Two joints of a glass lifter share this housing: the boom's pivot on the mast, and the upright pivot that slews the pane. Sizes are from the boss's middle.

- It joins two parallel plates, each 15.88 mm thick, with outer faces at 70 mm to each side. Their holes are cut to suit.
- A 40 mm pin runs through it in two flanged bushes: seat 48 mm across and 35 long, flange 58 across and 7 thick.
- The fork's inner faces are 81.06 mm to each side. Leave 0.5 mm of play at each flange.
- Load: up to 73 kN across the pin at the boom; at the slew, a couple of about 28 kN on each bush, with about 9 kN of thrust along the pin.
- The bushes need grease from outside.
- 400 a year.

Fork, flanges and play settle the length: 2 x (81.06 - 0.5 - 7) = 147.1 mm. The boss then stands 3.6 mm proud of each plate, which gives a fillet weld a ledge.

It is turned from S355 tube, which welds readily to the plates and wastes less than solid bar. The outside is 76 mm, so 14 mm of wall remains round the 48 mm seats. Welding pulls a tube out of round, so the seats are finished in the welded assembly, in one pass for both bushes. A bore turned straight to 48 mm would leave that pass nothing to cut, so the model has it at 46 mm, as it is turned before welding; the last 1 mm a side is bored out afterwards.

The bore runs straight through. Between the bushes it leaves a room 77 mm long, and a 6 mm hole at mid-length takes the grease nipple. One nipple thus feeds both bushes. The ends are chamfered by 1 mm outside and by 2 mm in the bore, where boring leaves 1 mm to lead the bushes in.

The model, in build123d:

```python
"""Pivot boss, as it is turned before welding. It stands along Z with one end at 0; its middle, from which the brief measures, is at Z = 73.56."""

import math
from build123d import *

T8 = 7.94
END_PLAY = 0.5
BUSH_FLANGE = 4.5
THRUST_FLANGE = 7
BUSH = {30: (36, 44, 19, BUSH_FLANGE), 40: (48, 58, 35, THRUST_FLANGE), 50: (60, 70, 50, BUSH_FLANGE)}  # bore: seat, flange, length, flange's thickness
NIPPLE = 6  # DIN 71412 grease nipple
BORING = 1  # left on each side of the bore, for the pass after welding
BOOM_SIZE = 178
BOOM_HALF = BOOM_SIZE / 2
BOOM_IN = BOOM_HALF - T8
BOSS_D, BOSS_HALF = 76, BOOM_IN - END_PLAY - THRUST_FLANGE
X = Vector(1, 0, 0)
CUT = Mode.SUBTRACT
BASE = (Align.CENTER, Align.CENTER, Align.MIN)


def outline(*corners, bevel=False):
    """A face through corners (x, y), or (x, y, radius) where they are rounded or bevelled."""
    points, ends = [Vector(*c[:2]) for c in corners], []
    for k, corner in enumerate(corners):
        here, size = points[k], corner[2] if len(corner) > 2 else 0
        back, on = (points[k - 1] - here).normalized(), (points[(k + 1) % len(points)] - here).normalized()
        half = math.radians(back.get_angle(on) / 2)
        leg = size if bevel else size / math.tan(half)
        middle = here + (back + on).normalized() * (size / math.sin(half) - size) if size and not bevel else None
        ends.append((here + back * leg, middle, here + on * leg))
    edges = []
    for (a, middle, b), (after, _, _) in zip(ends, ends[1:] + ends[:1]):
        if (a - b).length > 1e-6:
            edges.append(Edge.make_three_point_arc(a, middle, b) if middle else Edge.make_line(a, b))
        if (b - after).length > 1e-6:
            edges.append(Edge.make_line(b, after))
    face = Face(Wire(edges))
    return face if face.normal_at().Z > 0 else -face


def half(*corners):
    """Half the section of a round piece through (diameter, z), or (diameter, z, chamfer)."""
    return Plane.XZ * outline(*[(c[0] / 2, *c[1:]) for c in corners], bevel=True)


def aim(point, way, across=None):
    """The place at point whose Z runs along way."""
    return Location(Plane(origin=point, z_dir=way, x_dir=across))


def rod(diameter, start, way, length, mode=Mode.ADD):
    with Locations(aim(start, way)):
        Cylinder(diameter / 2, length, align=BASE, mode=mode)


def bore(diameter, start, way, length):
    rod(diameter, start, way, length, CUT)


diameter = 40
outside = BOSS_D
length = 2 * BOSS_HALF
nipple = None
turned = BUSH[diameter][0] - 2 * BORING

with BuildPart() as part:
    revolve(half((turned, 0, 1 + BORING), (outside, 0, 1), (outside, length, 1), (turned, length, 1 + BORING)), Axis.Z)  # boring leaves 1 of the bore's chamfers
    bore(NIPPLE, (0, 0, nipple or length / 2), X, outside)

result = part.part
```
